A 62.5 kg servo motor hangs on this end shield, which also holds the front bearing. z in mm runs forwards from the housing's end face; angles are seen from the front.
- Housing: bore 157; four M8 cap screws, radius 96, at 52.5°, 127.5°, 232.5°, 307.5°; 4 mm dowel standing 3.5 proud, radius 91, 225°; 2 mm O-ring cord.
- Machine: face at z = 18, 192 square; pilot 130 j6, 4 high; four 14 mm holes on a 215 circle, on the diagonals. Nothing else may protrude.
- Bearing 80 across, z = −14 to 4, floating; wave spring ahead of it, 3 high, 280 N.
- Shaft seal 52 across, z = 10 to 17; shaft 38.
- Winding ends at z = −11, between radii 57 and 77.
- Bearing load 2,330 N; motor torque 190 Nm. Coolant, IP65. 2,000 a year.

At 2,000 a year a gravity die pays, and A356 gives a sound casting to hang a motor on. Bearing seat and spigot are turned in one clamping. The pilot is turned from the other side, with the part centred on the finished bearing seat, so all three run true to each other.

The bearing hub reaches back to z = −16, inside the ring of the winding, so the bearing adds little length. Its wall is 9 mm thick. Eight ribs about 6 mm wide tie it to the spigot wall, and the pockets between them keep the casting even in thickness.

The M8 heads are 8 mm high and lie in 9 mm counterbores, below the mounting face; 9 mm of flange remains under them. The bearing seat runs on to z = 7, where a floor backs the spring. The O-ring groove is 1.5 mm deep. With the spigot's 0.05 mm clearance the cord is squeezed by 22%. Each mounting hole has a 20 mm spot face behind for the 18 mm head of an M12 cap screw; a hexagon head, just over 20 mm across its corners, does not go in.

CAD program (CadQuery, mm):

```python
"""Flange shield."""

import math
import cadquery as cq

SQUARE, HOUSING_L = 192, 470
HALF = SQUARE / 2
FRONT_BORE = 157
BOLT_R = 96
BOLT_ANGLES = (52.5, 127.5, 232.5, 307.5)
DOWEL_D = 4
DOWEL_R = 91
DOWEL_ANGLE = 225
DOWEL_OUT = 3.5
FRONT_BEARING, FRONT_BEARING_X = (40, 80, 18), 456  # 6208
FRONT_SEAL, FRONT_SEAL_X = (38, 52, 7), 480
WAVE_H = 3
CORD_DEPTH = 1.5
CORD_W = 2.7
SPIGOT_PLAY = 0.1
LEAD_IN = 0.5
FLANGE_T, FLANGE_CORNER, SPIGOT_L, DRAFT = 18, 20, 8, 2
PILOT_D, PILOT_H, MOUNT_CIRCLE, MOUNT_D, MOUNT_SPOT = 130, 4, 215, 14, 20  # pilot j6; not an IEC 60072 flange, which has a 180 pilot with a 215 circle
BOLT_HOLE, BOLT_SINK_D, BOLT_SINK = 9, 14.5, 9
FRONT_HUB_R, FRONT_WEB, FRONT_WALL_R, FRONT_RIBS, FRONT_RIB_W = 49, 8, 71, 8, 6


def polar(r, angle):
    return r * math.cos(math.radians(angle)), r * math.sin(math.radians(angle))


def ring_of(r, angles):
    return [polar(r, a) for a in angles]


def chamfered(corners):
    """Plain points from corners (r, z) and (r, z, chamfer)."""
    points = []
    for k, (r, z, *size) in enumerate(corners):
        if not size:
            points.append((r, z))
            continue
        for other in (corners[k - 1], corners[(k + 1) % len(corners)]):
            share = size[0] / math.dist((r, z), other[:2])
            points.append((r + (other[0] - r) * share, z + (other[1] - z) * share))
    return points


def turned(corners, angle=360):
    """A round piece from its half section (r, z), with chamfers."""
    return cq.Workplane("XZ").polyline(chamfered(corners)).close().revolve(angle, (0, 0), (0, 1))


def cord_groove(r, z):
    """Corners of an O-ring groove in a spigot of radius r, from z upward."""
    return [(r, z), (r - CORD_DEPTH, z), (r - CORD_DEPTH, z + CORD_W), (r, z + CORD_W)]


def lean(height, angle=DRAFT):
    return height * math.tan(math.radians(angle))


BOLTS, DOWEL = ring_of(BOLT_R, BOLT_ANGLES), polar(DOWEL_R, DOWEL_ANGLE)
MOUNTS = ring_of(MOUNT_CIRCLE / 2, range(45, 360, 90))
SHIELD_DOWEL_D = DOWEL_D + 0.1
SHIELD_DOWEL_DEPTH = DOWEL_OUT + 1
STOCK = 1.5  # machining stock on the castings
FRONT_SPIGOT_R = (FRONT_BORE - SPIGOT_PLAY) / 2
FRONT_HUB_Z = FRONT_BEARING_X - HOUSING_L - 2
SPRING_FLOOR = FRONT_BEARING_X + FRONT_BEARING[2] + WAVE_H - HOUSING_L
SEAL_FLOOR, PILOT_Z, CORD_Z = FRONT_SEAL_X - HOUSING_L, FLANGE_T + PILOT_H, 2.3
FLANGE_INNER_BORE = [(FRONT_HUB_R + 3, FRONT_HUB_Z), (FRONT_BEARING[1] / 2, FRONT_HUB_Z, 1), (FRONT_BEARING[1] / 2, SPRING_FLOOR),
                     (FRONT_BEARING[0] / 2 + 3, SPRING_FLOOR), (FRONT_BEARING[0] / 2 + 3, SEAL_FLOOR)]
FLANGE_SEAL_BORE = [(FRONT_SEAL[1] / 2, SEAL_FLOOR), (FRONT_SEAL[1] / 2, PILOT_Z, 1)]
FLANGE_PILOT = [(PILOT_D / 2, PILOT_Z, LEAD_IN), (PILOT_D / 2, FLANGE_T)]
FLANGE_SPIGOT = [(FRONT_SPIGOT_R, -SPIGOT_L, 0.8), *cord_groove(FRONT_SPIGOT_R, -CORD_Z - CORD_W), (FRONT_SPIGOT_R, 0)]


def flange_casting():
    hub_z, spigot_z = FRONT_HUB_Z - STOCK, -SPIGOT_L - STOCK
    outline = (
        cq.Sketch()
        .rect(SQUARE, SQUARE)
        .vertices()
        .chamfer(FLANGE_CORNER)
        .reset()
        .vertices()
        .fillet(2)
    )
    casting = (
        cq.Workplane("XY", origin=(0, 0, -STOCK))
        .placeSketch(outline)
        .extrude(FLANGE_T + 2 * STOCK, taper=1)
    )
    casting = casting.union(turned([
        (0, hub_z), (FRONT_HUB_R - 0.5, hub_z), (FRONT_HUB_R, spigot_z),
        (FRONT_SPIGOT_R + STOCK, spigot_z), (FRONT_SPIGOT_R + STOCK, FLANGE_T),
        (PILOT_D / 2 + STOCK, FLANGE_T), (PILOT_D / 2 + STOCK, PILOT_Z + STOCK), (0, PILOT_Z + STOCK),
    ]))
    pocket = rib_pocket(spigot_z, 3)
    for k in range(FRONT_RIBS):
        casting = casting.cut(pocket.rotate((0, 0, 0), (0, 0, 1), k * 360 / FRONT_RIBS))
    return casting


def rib_pocket(mouth_z, radius):
    """The room between two drafted radial ribs that are FRONT_RIB_W wide at mouth_z."""
    angle = 360 / FRONT_RIBS
    half_angle = math.radians(angle / 2)
    low = mouth_z - 0.1
    ring = turned([(FRONT_HUB_R, low), (FRONT_WALL_R, low), (FRONT_WALL_R - 0.7, FRONT_WEB), (FRONT_HUB_R + 0.7, FRONT_WEB)], 2 * angle)
    tip = (FRONT_RIB_W / 2 - lean(0.1)) / math.sin(half_angle)
    side = (HALF - tip) * math.tan(half_angle)
    wedge = (
        cq.Workplane("XY", origin=(0, 0, low))
        .polyline([(tip, 0), (HALF, -side), (HALF, side)])
        .close()
        .extrude(FLANGE_T - low, taper=DRAFT)
    )
    return (
        ring.rotate((0, 0, 0), (0, 0, 1), -angle)
        .intersect(wedge)
        .edges("not <Z")
        .fillet(radius)
    )


far = SQUARE
shield = (
    flange_casting()
    .cut(turned([(0, -far), (FRONT_HUB_R + 3, -far), *FLANGE_INNER_BORE, *FLANGE_SEAL_BORE, *FLANGE_PILOT, (far, FLANGE_T), (far, far), (0, far)]))
    .cut(turned([(FRONT_HUB_R + 3, -far), (FRONT_HUB_R + 3, -SPIGOT_L), *FLANGE_SPIGOT, (far, 0), (far, -far)]))
)
shield = (
    shield.copyWorkplane(cq.Workplane("XY", origin=(0, 0, FLANGE_T)))
    .pushPoints(BOLTS)
    .cboreHole(BOLT_HOLE, BOLT_SINK_D, BOLT_SINK)
)
shield = shield.cut(cq.Workplane("XY").pushPoints(MOUNTS).circle(MOUNT_D / 2).extrude(FLANGE_T))
shield = shield.cut(cq.Workplane("XY").pushPoints(MOUNTS).circle(MOUNT_SPOT / 2).extrude(1))

# blind dowel hole with the drill's point
dowel_r = SHIELD_DOWEL_D / 2
dowel_hole = turned([(0, 0), (dowel_r, 0), (dowel_r, SHIELD_DOWEL_DEPTH), (0, SHIELD_DOWEL_DEPTH + dowel_r * math.tan(math.radians(20)))])
shield = shield.cut(dowel_hole.translate((*DOWEL, 0)))

result = shield
```
